- Job: closes the underside of a 42 g toy quadcopter, which stands on it.
- Datum, in mm: centre of the rotor square; +y to the head; z up from the ground.
- Meets the frame at z = 3: body 29.4 wide, y −33.7 to 19.4, with a rounded head to about y = 28.5 and a tail to −45.5; a hollow band round each wing; motor pods 13.6 across at (±34, ±34).
- Ten 1.4 x 4 screws come from above, heads seated at z = 5.6: (±23.2, 33.9), (±62.6, 42.3), (±50.4, 1.7), (±45.5, −38.3), (±17.4, −37.3). The frame's sockets there are 3.1 wide and end at z = 4.8.
- Circuit board: underside z = 5.7; four such screws seated at z = 7, at (±11, 1.6), (±7.6, −29.8).
- Motors and light strips need backing at z = 3.
- Two 0.8 mm leads leave each motor and pass from the pod into the band near the seam: on the right at 190° (front) and −105° (rear) from +x, mirrored on the left.
- Switch lever: (0, −28.8), tip z = 0.2, travel 2 along x.
- Board and motors need air; light must shine through.
- Carries two antennae, to y = 55 at most.
- Drops: 1 m. Yearly: 100,000.

The shell must be light, survive drops and pass light, so I mould it in translucent green PP with 0.7 mm walls. The mould parts at the seam, which also halves the antennae. Their 5 mm balls are cored from below to avoid a thick lump.

Ten pillars, 3 mm across, enter the frame's sockets and so line up the two halves. A wing screw's tip reaches z = 1.6, which gives 3.2 mm in the pillar. Four more pillars rise to z = 5.7 and clamp the board.

Slim pins do the backing. Ten touch the light strips at z = 3. Eight stop at z = 2.9, 0.1 mm under the motors, so a motor can't creep out of its pod and the pins don't hold the seam open.

Nine slots of 18 x 2.6 mm let air to the board, and two 2.4 mm holes under each motor let its air out. A 1.3 mm deep dish gives a fingertip access to the switch lever, which stays above the ground.

The model, in CadQuery:

```python
"""Back shell."""

import math
import cadquery as cq

ROTOR = 34  # the rotors stand on a square of twice this
SEAM = 3  # height of the seam between frame and back shell
WALL = 0.7  # frame and back shell
DRAFT, SHUT_OFF = 1, 3  # degrees: on walls, and where one half of a mould shuts on the other
LEAD_IN = 0.3
SIDES = (1, -1)
BAND = [
    ((8, -10), (16, -10)), ((8.2, 3), (16.5, 3)), ((8.8, 15), (18.2, 12.5)), ((11, 22.5), (20.3, 19)),
    ((15.5, 29.3), (23.2, 24.3)), ((21.5, 35.5), (27.5, 29.3)), ((29, 40.8), (33.5, 33.7)), ((38, 44.8), (41, 37)),
    ((47, 47.2), (48, 38.5)), ((55, 47.9), (53, 38.6)), ((62, 46.5), (55.8, 38.1)), ((66.2, 41.2), (56.8, 37.2)),
    ((65.5, 35), (56.1, 35.8)), ((61.7, 30.2), (53.8, 33.2)), ((59, 27.3), (51, 28.8)), ((58.5, 24.8), (50.4, 23.5)),
    ((60.4, 20.5), (52.6, 18)), ((62.8, 14), (54.5, 13.4)), ((62.2, 7.2), (54.1, 10.2)), ((58, 3.4), (51.3, 8.4)),
    ((53.8, 1.9), (46, 6.5)), ((51.8, 0.7), (41.7, 1.8)), ((52.5, -1.2), (43.4, -3.8)), ((55.5, -5.5), (47.4, -8.8)),
    ((58.2, -12.5), (50.1, -14.5)), ((58.5, -21), (50.1, -20.5)), ((55.6, -29.5), (47.7, -26.8)), ((49.6, -37.5), (43.2, -32.6)),
    ((42, -44.3), (37.8, -37.5)), ((33.5, -48.5), (31.8, -40.5)), ((25, -49.4), (26, -41.2)), ((17, -46.3), (21.5, -39.2)),
    ((11, -40.3), (18.6, -35)), ((8.4, -32), (17, -29)), ((8, -21), (16.2, -20)),
]
BAND_DROP = 2  # crown of the band below the seam
SUNK = 0.17  # share of its height by which a dome's widest line lies past the seam; this gives the rim its draft
HEAD = (19.5, 11, 9.1, 2.5)
TAIL = (-33, 7, 12.7, 2.1)
END_DROP = 2.6  # head and tail on the back shell
DECK_LESS = 1.1  # the body's walls stand so far inside the outline that the COVER sizes give
BELLY_EDGE = 1.8
BELLY_VENT, BELLY_VENTS, BELLY_VENT_PITCH, BELLY_VENT_Y = (18, 2.6), 10, 4, -21.6
BELLY_GATE = 8  # this vent is left out, for the sprue
ANTENNA = [(4.6, 26.8), (7, 37), (13.7, 48.5)]  # root, middle, ball
ANTENNA_ROOT, ANTENNA_TIP, BALL = 2.9, 2.1, 5
BALL_CORE = 2.6
PILOT = 1.1
PILOT_DEPTH = 4.6
WING_SCREWS = [(23.2, 33.9), (62.6, 42.3), (50.4, 1.7), (45.5, -38.3), (17.4, -37.3)]
SCREW_SEAT, FLANGE = 5.6, 0.8
PILLAR_D = 3
MOTOR_D = 7
MOTOR_END_PLAY = 0.1  # over the pins that back it up
POD_D = 11.3
FOOT_D = 13.6
CUP_VENT_D = 2.4
CUP_VENT_ANGLE = 150
LEAD_WAY, LEAD_WAY_W = {1: 190, -1: -105}, 2.2  # the way that the leads leave the front and the rear pod
COVER_W, COVER_FRONT, COVER_REAR, COVER_CORNER = 31.6, 20.5, -34.8, 5
BOARD_Z = 5.7
BOARD_SCREWS = [(11, 1.6), (7.6, -29.8)]
SWITCH_Y = -28.8
LEVER, LEVER_TRAVEL, DISH_DEPTH = (2, 1.5, 2), 2, 1.3
STRIP = [(16.5, 22.5), (20.7, 27.3), (25.6, 31.5), (28.8, 36.6), (35, 40.1), (43, 42.2), (52, 43.2), (57.6, 42.2),
         (60.4, 38.6), (59.3, 33.9), (55.7, 29), (54.5, 24), (56.7, 18.5), (58.7, 12.5), (57.3, 7.8), (52.6, 5.7),
         (48, 4.3), (46.3, 0.8), (48.3, -3.4), (51.8, -8), (54.2, -14.5), (54.3, -21), (51.4, -28), (46.6, -33),
         (42.7, -36.7), (39, -41.3), (33, -44.5), (26, -45.3), (20.5, -43.4)]
STRIP_SEATS = (8, 41, 75, 121, 166)  # along the strip
REST_D = 1.2  # pins that back up the strips and the motors


def both(points):
    """The points of the right half, and their mirror images."""
    return [(s * p[0], *p[1:]) for s in SIDES for p in points]


def polar(r, angle, about=(0, 0)):
    return about[0] + r * math.cos(math.radians(angle)), about[1] + r * math.sin(math.radians(angle))


def group(shapes):
    """Several shapes on one stack."""
    return cq.Workplane().newObject(shapes)


def stud(at, d, z0, z1, draft=DRAFT):
    """A drafted round, d across at z0 and narrowing toward z1."""
    far = d / 2 - abs(z1 - z0) * math.tan(math.radians(draft))
    return cq.Solid.makeCone(d / 2, far, abs(z1 - z0), cq.Vector(at[0], at[1], z0), cq.Vector(0, 0, z1 - z0))


def block(at, width, length, z0, z1, corner=0, turn=0, draft=DRAFT):
    """A drafted block, width by length at z0 and narrowing toward z1."""
    lean, ends = abs(z1 - z0) * math.tan(math.radians(draft)), []
    for z, less in ((z0, 0), (z1, lean)):
        x, y = width / 2 - less, length / 2 - less
        end = cq.Wire.makePolygon([cq.Vector(*p, 0) for p in ((-x, -y), (x, -y), (x, y), (-x, y))], close=True)
        if corner:
            end = end.fillet2D(corner - less, end.Vertices())
        ends.append(end.moved(cq.Location((at[0], at[1], z), (0, 0, 1), turn)))
    return cq.Solid.makeLoft(ends, True)


def mirrored(shape):
    return shape.mirror("YZ")


def inset(points, by):
    """The corners of a closed clockwise outline, moved inward."""
    ring = [cq.Vector(*p, 0) for p in points]
    ways = [(b - a).normalized() + (c - b).normalized() for a, b, c in zip(ring[-1:] + ring, ring, ring[1:] + ring[:1])]
    return [p + cq.Vector(w.y, -w.x, 0).normalized() * by for p, w in zip(ring, ways)]


def band(rise, wall=0):
    """The right wing's band as a dome over the seam (under it, if rise is negative); with a wall, the room inside."""
    outer, inner = inset([o for o, _ in BAND], wall), inset([i for _, i in BAND], -wall)
    middle = [(cq.Vector(*o, 0) + cq.Vector(*i, 0)) * 0.5 for o, i in BAND]
    run = [0.0]
    for a, b in zip(middle, middle[1:] + middle[:1]):
        run.append(run[-1] + (b - a).Length)
    height, contours = rise * (1 + SUNK) - math.copysign(wall, rise), []
    for k in range(11):
        angle = math.radians(17.7 * k)
        z, across = SEAM - SUNK * rise + height * math.sin(angle), (1 - math.cos(angle)) / 2
        points = [o + (i - o) * across + cq.Vector(0, 0, z) for o, i in zip(outer, inner)]
        contours.append(cq.Wire.assembleEdges([cq.Edge.makeSpline(points, periodic=True, parameters=run)]))
    return cq.Solid.makeLoft(contours)


def dome(y, a, b, fullness, rise, wall=0):
    """Head or tail: a dome on an oval, with a small flat crown; with a wall, the room inside."""
    height = rise * (1 + SUNK) - math.copysign(wall, rise)
    oval = [[math.copysign(abs(v) ** (2 / fullness), v) for v in polar(1, 22.5 * k + 11.25)] for k in range(16)]
    contours = []
    for k in range(7):
        t = math.radians(13 * k)
        z, f = SEAM - SUNK * rise + height * math.sin(t), math.cos(t)
        points = [cq.Vector((a - wall) * f * u, y + (b - wall) * f * v, z) for u, v in oval]
        contours.append(cq.Wire.assembleEdges([cq.Edge.makeSpline(points, periodic=True)]))
    return cq.Solid.makeLoft(contours)


def body_plan(less, z):
    """The outline that the COVER sizes give, at height z, drawn in by less."""
    x, front, rear = COVER_W / 2 - less, COVER_FRONT - less, COVER_REAR + less
    plan = cq.Wire.makePolygon([cq.Vector(*p, 0) for p in ((-x, rear), (x, rear), (x, front), (-x, front))], close=True)
    plan = plan.fillet2D(COVER_CORNER - less, [v for v in plan.Vertices() if v.Y < 0])
    return plan.moved(cq.Location((0, 0, z)))


def pods():
    """The right wing's two pods: centre and sign of y."""
    return [((ROTOR, end * ROTOR), end) for end in SIDES]


def strip_seats():
    """The places where the right strip is held."""
    line = cq.Edge.makeSpline([cq.Vector(*p, 0) for p in STRIP])
    return [line.positionAt(along / line.Length()).toTuple() for along in STRIP_SEATS]


def radial(at, way, inner, outer, width, z0, z1):
    """A drafted block between two radii, on a line that leaves the point at in this direction."""
    return block(polar((inner + outer) / 2, way, at), outer - inner, width, z0, z1, turn=way)


def antenna():
    """The right antenna: a curved, tapering stalk with a ball."""
    stalk = cq.Edge.makeThreePointArc(*[cq.Vector(x, y, SEAM) for x, y in ANTENNA])
    sections = [
        cq.Workplane(cq.Plane(stalk.positionAt(t), (0, 0, 1), stalk.tangentAt(t)))
        .circle((ANTENNA_ROOT + (ANTENNA_TIP - ANTENNA_ROOT) * t) / 2)
        .val()
        for t in (0, 0.25, 0.5, 0.75, 1)
    ]
    return (
        cq.Workplane(obj=cq.Solid.makeLoft(sections))
        .union(cq.Workplane("XY", origin=(*ANTENNA[-1], SEAM)).sphere(BALL / 2))
        .cut(block((0, HEAD[0]), 2 * HEAD[1], 2 * HEAD[2] - 0.1, SEAM, SEAM + BALL, draft=SHUT_OFF))  # it comes out from under the head
        .cut(stud(ANTENNA[-1], BALL_CORE, SEAM - BALL / 2, SEAM, 3))  # cored from the back
        .val()
    )


def rests():
    """Pins in the back shell, under the strips and the motors, and the pillars of the board's screws.."""
    found = [stud(at, REST_D, SEAM - BAND_DROP + WALL / 2, SEAM) for at in strip_seats()]
    found += [stud(polar(MOTOR_D / 2 - 0.2, LEAD_WAY[end] + 90 * s, at), REST_D, WALL / 2, SEAM - MOTOR_END_PLAY) for at, end in pods() for s in SIDES]
    found += [stud(at, PILLAR_D + 0.15, WALL / 2, BOARD_Z) for at in BOARD_SCREWS]
    return found + [mirrored(p) for p in found]


def cup(at, less=0):
    """Under a pod: the cup that closes it, and on which the aircraft stands.."""
    dish = stud(at, FOOT_D + 0.1 - 2 * less, SEAM + 1 + less, less, 3)
    return cq.Workplane(obj=dish).faces("<Z").edges().fillet(BELLY_EDGE - less).val()


def belly(less=0):
    top, lean = DECK_LESS + less, (SEAM + 1) * math.tan(math.radians(DRAFT))
    tub = cq.Solid.makeLoft([body_plan(top, SEAM + 1 + less), body_plan(top + lean, less)], True)
    return cq.Workplane(obj=tub).faces("<Z").edges().fillet(BELLY_EDGE - less)


def dish(more=0):
    """The finger dish round the switch's lever.."""
    return block((0, SWITCH_Y), 10 + 2 * more, 6 + 2 * more, -0.1, DISH_DEPTH + more, corner=2 + more, draft=30)


def past_seam():
    """The space on the frame's side of the seam."""
    return cq.Workplane("XY", origin=(0, 0, SEAM)).box(200, 200, 20, centered=(True, True, False))


def back_skin():
    """The back shell's outside, with its antennae and all that stands past the seam."""
    pillar_top = SCREW_SEAT - FLANGE
    wing = cq.Workplane(obj=band(-BAND_DROP)).union(group([cup(at) for at, _ in pods()]))
    skin = (
        belly()
        .union(group([dome(*HEAD, -END_DROP), dome(*TAIL, -END_DROP)]))
        .union(group([wing.val(), mirrored(wing.val())]))
        .cut(past_seam())
    )
    pillars = [stud(at, PILLAR_D, SEAM, end) for at in both(WING_SCREWS) for end in (pillar_top - LEAD_IN, SCREW_SEAT - PILOT_DEPTH - WALL)]
    pillars += [stud(at, PILLAR_D - 0.1, pillar_top - LEAD_IN, pillar_top, 35) for at in both(WING_SCREWS)]
    feeler = antenna()
    skin = skin.union(group([feeler, mirrored(feeler), *pillars, *rests()]))
    vents = [block((0, BELLY_VENT_Y + k * BELLY_VENT_PITCH), *BELLY_VENT, -0.1, WALL, corner=0.8, draft=SHUT_OFF) for k in range(BELLY_VENTS) if k != BELLY_GATE]
    holes = [polar(MOTOR_D / 2 - 0.2, LEAD_WAY[end] + s * CUP_VENT_ANGLE, at) for at, end in pods() for s in SIDES]
    return skin.cut(group([*vents, *(stud(at, CUP_VENT_D, -0.1, WALL, SHUT_OFF) for at in both(holes)), dish()]))


def back_room():
    """All that the core forms in the back shell.."""
    wing = cq.Workplane(obj=band(-BAND_DROP, WALL))
    for at, end in pods():
        wing = wing.union(group([cup(at, WALL)]))
        wing = wing.union(radial(at, LEAD_WAY[end], POD_D / 2 - 1, FOOT_D / 2 + 2, LEAD_WAY_W, SEAM + 0.7, SEAM - 0.6))
    room = (
        belly(WALL)
        .union(group([dome(*HEAD, -END_DROP, WALL), dome(*TAIL, -END_DROP, WALL)]))
        .union(group([wing.val(), mirrored(wing.val())]))
        .cut(past_seam())
    )
    roots = [stud(at, PILLAR_D + 0.15, 0, SEAM) for at in both(WING_SCREWS)]
    feeler = antenna()
    return (
        room.cut(group([dish(WALL), feeler, mirrored(feeler), *roots, *rests()]))
        .union(group([stud(at, PILOT, BOARD_Z + 0.1, 2 * WALL, 0.5) for at in both(BOARD_SCREWS)]))
        .union(block((0, SWITCH_Y), LEVER[0] + LEVER_TRAVEL + 1, LEVER[1] + 1, SEAM, DISH_DEPTH, draft=SHUT_OFF))
        .union(group([stud(at, PILOT, SCREW_SEAT, SCREW_SEAT - PILOT_DEPTH, 0.5) for at in both(WING_SCREWS)]))
    )


result = back_skin().cut(back_room())
```
